Turns a load switch's rotor in steps of 60°: closed, open, earthed. 500 a year.

Datum: rotor axis, switch open; angles anticlockwise from the line to the earthing spindle.
- Rotor shaft: hexagon 19, with a corner at 0°.
- Two spindles, 90 mm away at 0° and 180°. Each has two Ø12 pins on radius 57: one on the line between the axes, the other 120° from it, on the 90° side. It turns 120°, which brings the second pin onto that line; past dead centre a spring throws it, with up to 56 N m. Each must move the rotor one step and let it rest otherwise.
- Behind, 1.15 mm off: a fixed plate with an arc slot on radius 32, 11.4 wide, centred from -30° to 90°. It must stop the rotor just past both end positions.
- A latch nose at -99°, from radius 40.5 outward, must stop clockwise travel just past open.
- In front: cranks 10.5 mm before the wheel's rear face; an indicator disc sits 18.5 mm before it, on the same hexagon.

Each spindle gets its own finger, at 30° and 150°, which its pins strike after dead centre. A finger tapers by 9° a side and reaches 70 mm, with 0.5 mm of play for the pin.

A pin pushes square to the finger's flank. As it strikes, near the tip, that push passes the spindle's axis at only 22 mm, so it is at most 56 / 0.022 = about 2.5 kN. At the hub, 45 mm further in, the finger is 23 wide and 9.53 thick, so this bends it with at most some 135 MPa. The rest is kept for the blow, which a test must prove.

The other duties grow from the same piece. A Ø10 stub on radius 32 runs in the plate's slot and stops the rotor 1.2° past each end. A spur out to radius 47 meets the latch after 1.6°. A Ø28 hub spaces the indicator disc at 18.5.

C45 suits this because fingers, spur and stub can be induction-hardened while the core stays tough. A laser-cut blank is milled, and the hexagon broached to 19.1.

The part in FreeCAD (millimetres):

```python
"""Star wheel. One finger for each spindle, and a spur for the open latch. Its hub spaces the position disc; its stub stops the rotor in the rear plate's slot."""

import FreeCAD as App
import Part
from FreeCAD import Vector
from math import cos, hypot, radians, sin


def polar(radius, angle, about=Vector(0, 0, 0)):
    return about + Vector(radius * cos(radians(angle)), radius * sin(radians(angle)), 0)


HEAVY = 9.53
CENTRES = 90
SLANT = 60
STEP = 60
STAR_Y = 92.5
DISC_Y = 74
SHAFT_HEX = 19
STAR_HUB = 28
HUB_R = 0.762
STAR_L = STAR_Y - DISC_Y
STAR_HEX = SHAFT_HEX + 0.1
STUB_D = 10
STUB_L = 6.4
STUB_R = 32
DRIVE_R = 57
PIN = 12
FINGER_L, FINGER_TAPER, FINGER_PLAY = 66, 9, 0.5
FINGER_ROOT = (CENTRES - DRIVE_R) * sin(radians(STEP / 2 + FINGER_TAPER)) - PIN / 2 - FINGER_PLAY
FINGER_TIP = FINGER_ROOT - FINGER_L * sin(radians(FINGER_TAPER))
ROOT_R = 0.6
SPUR_ROOT, SPUR_R, SPUR_FACE, SPUR_BACK = 30, 47, -37.5, -26  # the star wheel's spur


def prism(wire, amount):
    return Part.Face(wire).extrude(Vector(0, 0, amount))


def upright(shape):
    return [e for e in shape.Edges if e.BoundBox.ZLength > 1]


def hexagon(flats, amount, corner):
    points = [polar(flats / 2 / cos(radians(30)), 60 * i) for i in range(6)]
    solid = prism(Part.makePolygon(points + points[:1]), amount)
    return solid.makeFillet(corner, upright(solid))


parts = []
for angle in (STEP / 2, 180 - STEP / 2):
    tip, right, left = polar(FINGER_L, angle), angle - 90 + FINGER_TAPER, angle + 90 - FINGER_TAPER
    root_right, root_left = polar(FINGER_ROOT, right), polar(FINGER_ROOT, left)
    tip_right, tip_left = polar(FINGER_TIP, right, tip), polar(FINGER_TIP, left, tip)
    finger = Part.Wire([
        Part.LineSegment(root_right, tip_right).toShape(),
        Part.Arc(tip_right, polar(FINGER_L + FINGER_TIP, angle), tip_left).toShape(),
        Part.LineSegment(tip_left, root_left).toShape(),
        Part.LineSegment(root_left, root_right).toShape(),
    ])
    parts.append(prism(finger, HEAVY))
spur = [(17, SPUR_FACE - 50), (SPUR_ROOT, SPUR_FACE), (SPUR_R, SPUR_FACE), (SPUR_R, SPUR_BACK), (17, SPUR_BACK + 45)]
points = [Vector(0, 0, 0)] + [polar(r, angle - SLANT) for r, angle in spur]
parts.append(prism(Part.makePolygon(points + points[:1]), HEAVY))

star = Part.makeCylinder(18, HEAVY).multiFuse(parts).removeSplitter()
star = star.makeFillet(5, [e for e in upright(star) if hypot(e.CenterOfMass.x, e.CenterOfMass.y) < SPUR_ROOT + 1])

for at, diameter, root, end in ((Vector(0, 0, 0), STAR_HUB, HEAVY, STAR_L), (polar(STUB_R, STEP / 2), STUB_D, 0, -STUB_L)):
    base = at + Vector(0, 0, root)
    disc = Part.makeCylinder(diameter / 2, abs(end - root), base, Vector(0, 0, end - root))
    star = star.fuse(disc).removeSplitter()
    star = star.makeFillet(HUB_R, [e for e in star.Edges if e.CenterOfMass.distanceToPoint(base) < 0.1])

star = star.cut(hexagon(STAR_HEX, STAR_L, ROOT_R))

result = star
Part.show(result)
```
